- Side wall of an electronics bay on a crop sprayer drone, between a floor plate 2.5 mm thick and a roof plate 3 mm thick, 50 mm apart.
- Its inner face stands 127 mm from the bay's centre. Both plates have slots of 16.2 x 2.2 mm for it, centred 30 mm either side of the wall's middle.
- At each end, a 3 mm foam seal stands across the bay's diagonal. Its back face is 151 mm from the centre, and the wall must press into it.
- One 3.5 mm lead passes through in a sealing grommet, made for a 10 mm hole in a 2 mm panel, 9.5 mm above the floor at the middle.
- It carries no structural load. Sun, pesticide mist and hosing from outside.
- At assembly it is bedded in silicone sealant where it meets the plates.
- Three per drone, 1,500 a year.

Nothing leans on this wall, so it only has to fill its frame and last in the sun. ASA sheet stands up to sunlight without paint, and 2 mm suits both the slots and the grommet. It is laser-cut, which needs no tool. Hot ASA gives off poisonous fumes, hydrogen cyanide among them, so it may only be cut on a machine with filtered extraction made for such plastics. The cut also leaves a melted bead, which must be scraped off the edges so that the tabs enter their slots.

The body is 173 x 50 mm. At that width each inner corner reaches the back of the foam seal, so the end is closed without a separate strip. Two tabs at the top and two at the bottom, each 16 mm wide and 2.5 mm long, drop into the plates' slots with 0.1 mm to spare on each side. They end flush with the floor's underside and 0.5 mm below the roof's top. The plates trap the panel, so it needs no screws. The sealant closes the seams along both plates and the play round the tabs.

The only other feature is the 10 mm grommet hole, 9.5 mm above the floor.

The model, in build123d:

```python
"""Wall panel, drawn lying flat: x runs from the wall's middle, y up from the floor's top, and z outward from the inner face."""

from functools import cache
from build123d import *

PLATE_T = 2.5
BODY_GAP = 50
PANEL_T = 2
PANEL_HALF = 86.5
TAB_W = 16
TAB_AT = 30
PANEL_HOLE_D = 10
PANEL_HOLE_Z = 9.5
CUT = Mode.SUBTRACT


def holes(d, places):
    with Locations(*places):
        Circle(d / 2, mode=CUT)


def panel_outline():
    with Locations((0, BODY_GAP / 2)):
        Rectangle(2 * PANEL_HALF, BODY_GAP)
    with Locations(*[(side * TAB_AT, BODY_GAP / 2) for side in (-1, 1)]):
        Rectangle(TAB_W, BODY_GAP + 2 * PLATE_T)


@cache
def make_wall_panel():
    with BuildPart() as panel:
        with BuildSketch():
            panel_outline()
            holes(PANEL_HOLE_D, [(0, PANEL_HOLE_Z)])
        extrude(amount=PANEL_T)
    return panel.part


result = make_wall_panel()
```
